The battery of a cleaning robot is lowered by its handle through an opening in the lid, without a view of what lies below. One guide on each side, left and right, must lead it in and keep it in place. Datum: centre of the pack's underside.

- Pack: 160 mm long, 202 mm wide, 122 mm high, 5.6 kg, its upright edges rounded to 6 mm.
- Lid opening: 174 x 212 mm, centred; the lid's underside is 139 mm up.
- Box wall: inner face 127 mm to the side, with M4 clearance holes 103 mm up, at 50 and 60 mm to either side of the centre. Its top lip is turned in to 110 mm from the centre, 134 to 137 mm up.
- Cables up to 8 mm thick run between guide and wall.
- A 25 mm strap goes round the pack lengthwise, its middle 60 mm off the centreline.
- The pack must not catch on any edge on its way down.
- Dry inside, with vibration. 600 a year.

What catches a blind-lowered pack is an upper edge inside the opening. So the guide's tops flare outward by 25° and end just over 1 mm outside the edges of the opening: the wings' 1.2 mm under the lid, the back's 5.7 mm under it, to clear the wall's lip.

The guide is one piece of 2 mm 5052 sheet, laser cut, folded and anodised. Its back stands 1 mm from the pack, and two wings, 1 mm from the pack's ends, hold it lengthwise. The wings are 24 mm deep and so stop 5.5 mm short of the strap. Back and wings have separate flares with open corners, so all three can be bent in one stroke. The folds between back and wings end inside the opening, 116 mm up, but the flares above them have centred the pack by then, and its rounded edges pass the folds' inside radius of 2 mm.

Four holes in the back take clinched standoffs that reach to the wall. They leave 23 mm behind the sheet for the cables. A slot of 110 x 36 mm lightens the back.

These holes lie 45 and 60 mm to either side of the centre, so the two of each pair are 15 mm apart. To match the wall's inner holes at 50 mm they would be only 10 mm apart, too close for clinching: standoffs with a 7.1 mm hole want about 11.5 mm. The box's designer is therefore asked to move the inner holes in both side walls from 50 to 45 mm from the centre; without that, the inner standoffs miss their holes.

CAD program (build123d, mm):

```python
"""Battery guide. The pack's underside is at z = 73; y = 0 is the inner face of the back, 102 mm from the pack's centre, and +y points to the wall."""

import math
from build123d import *

X, Y, Z = Vector(1, 0, 0), Vector(0, 1, 0), Vector(0, 0, 1)
SIDES = (1, -1)
STANDOFF = {3: (4.2, 8), 4: (7.1, 10)}  # hole, length; only the M4 hole is used here, and this guide's standoffs are 25 long
SHEET = 2
HANDLE_Z = 176
BATTERY_L = 160
BATTERY_PLAY = 1
GUIDE_SCREWS = (-60, -45, 45, 60)  # clinching wants about 11.5 between centres; the box wall's holes must match
GUIDE_FOOT, GUIDE_KNEE, GUIDE_WING, FLARE, FLARES = 110, 195, 24, 25, (12, 17)  # the tops flare by 25 degrees, on back and wings


def along(point, length, degrees):
    return point[0] + length * math.cos(math.radians(degrees)), point[1] + length * math.sin(math.radians(degrees))


def at(x, y, z, up=Z, right=None):
    """A place whose own z points along up."""
    up = Vector(up)
    return Location(Plane((x, y, z), x_dir=right or (X if abs(up.X) < 1e-6 else Y), z_dir=up))


def outline(*corners):
    """A closed sketch through corners (x, y) or (x, y, radius)."""
    with BuildSketch() as sketch:
        with BuildLine():
            Polyline(*[c[:2] for c in corners], close=True)
        make_face()
        for x, y, radius in (c for c in corners if len(c) == 3):
            fillet(sketch.vertices().sort_by_distance((x, y, 0))[0], radius)
    face = sketch.face()
    return Sketch([face if face.normal_at().Z > 0 else -face])


def both_ways(*corners):
    """The corners and their mirror images about x = 0."""
    return [*corners, *[(-c[0], *c[1:]) for c in reversed(corners)]]


def bent(thickness, *middle):
    """Section of a bent sheet about its middle line; the inside radius is one thickness."""
    points = [Vector(p) for p in middle]
    ways = [(b - a).normalized() for a, b in zip(points, points[1:])]
    faces = {1: [], -1: []}
    for point, before, after in zip(points, [ways[0], *ways], [*ways, ways[-1]]):
        mitre = Z.cross(before + after) / (1 + before.dot(after)) * (thickness / 2)
        turning = before.cross(after).Z
        for side, corners in faces.items():
            radius = [thickness if turning * side > 0 else 2 * thickness] if abs(turning) > 1e-6 else []
            corners.append((point.X + side * mitre.X, point.Y + side * mitre.Y, *radius))
    return outline(*faces[1], *reversed(faces[-1]))


def prism(plane, sketch, start, end, mode=Mode.ADD):
    """Extrudes a sketch from start to end along x (Plane.YZ), y (Plane.XZ) or z (Plane.XY)."""
    way = Vector(*map(abs, plane.z_dir))
    extrude(Pos(way * start) * (plane * sketch), amount=end - start, dir=way, mode=mode)


def holes(diameter, axis, *centres, length=16):
    with Locations(*[at(*c, up=axis) for c in centres]):
        Cylinder(diameter / 2, length, mode=Mode.SUBTRACT)


x, back = BATTERY_L / 2 + BATTERY_PLAY + SHEET / 2, SHEET / 2
flat, top = 1.5 * SHEET, GUIDE_KNEE - 3 * SHEET
with BuildPart() as guide:
    prism(Plane.XY, bent(SHEET, *both_ways((x, -GUIDE_WING), (x, back))), GUIDE_FOOT, top)
    prism(Plane.YZ, bent(SHEET, (back, top - 1), (back, GUIDE_KNEE), along((back, GUIDE_KNEE), FLARES[0], 90 - FLARE)), flat + 1 - x, x - flat - 1)
    for e in SIDES:
        prism(Plane.XZ, bent(SHEET, (e * x, top - 1), (e * x, GUIDE_KNEE), along((e * x, GUIDE_KNEE), FLARES[1], 90 - e * FLARE)), -GUIDE_WING, back - flat - 1)
    with BuildSketch(Plane.XZ):
        with Locations((0, (GUIDE_FOOT + HANDLE_Z) / 2)):
            SlotOverall(110, 36)
    extrude(amount=-SHEET, mode=Mode.SUBTRACT)
    holes(STANDOFF[4][0], Y, *[(dx, 0, HANDLE_Z) for dx in GUIDE_SCREWS])

result = guide.part
```
